- The toy's eye is a hollow red ABS ball, open at the front. This piece closes it and gives a white ground for a printed pupil.
- The ball's front is a flat 13.4 mm across. In its middle is a round opening of 10.6 mm, whose edge is broken to 11.2 mm.
- Inside, a boss starts 1.1 mm behind the flat; nothing may touch it.
- Children handle the eye, so no edge may be sharp or easy to prise up.
- Two per toy, 400,000 a year.

A white disc with a short spigot does the whole job. The disc is 12.3 mm across: it covers the broken edge of the opening by 0.55 mm all round and leaves the same width of red outside it. It is 1.1 mm thick, with its front edge rounded to 0.3 mm so that a fingernail finds little to catch.

The spigot is 10.54 mm across, which leaves 0.06 mm in the opening for a film of cement. It is 1 mm long and so stops 0.1 mm short of the boss. I hollow it to a ring about 1 mm thick, close to the disc's own thickness; a solid spigot would double the section and could sink the face to be printed.

Injection moulded in ABS, it cements well to the ABS ball.

CAD program (CadQuery, mm):

```python
"""Eye face. The disc that closes the hollow eye; z = 0 lies on the eye's front."""

import cadquery as cq

rib_t = 1
lead_in = 0.3
glue_gap = 0.06
eye_mouth = 10.6
face_d = 12.3
face_t = 1.1
face_spigot = 1


def stub(d, length):
    """A plain peg up from z = 0, with a lead-in."""
    return cq.Workplane("XY").circle(d / 2).extrude(length).faces(">Z").edges().chamfer(lead_in)


hollow = (
    cq.Workplane("XY")
    .circle(eye_mouth / 2 - rib_t)
    .extrude(-face_spigot)
    .faces(">Z")
    .edges()
    .fillet(0.5)
)

face = (
    cq.Workplane("XY")
    .circle(face_d / 2)
    .extrude(face_t)
    .faces(">Z")
    .edges()
    .fillet(lead_in)
    .union(stub(eye_mouth - glue_gap, face_spigot).rotate((0, 0, 0), (1, 0, 0), 180))
    .cut(hollow)
)

result = face
```
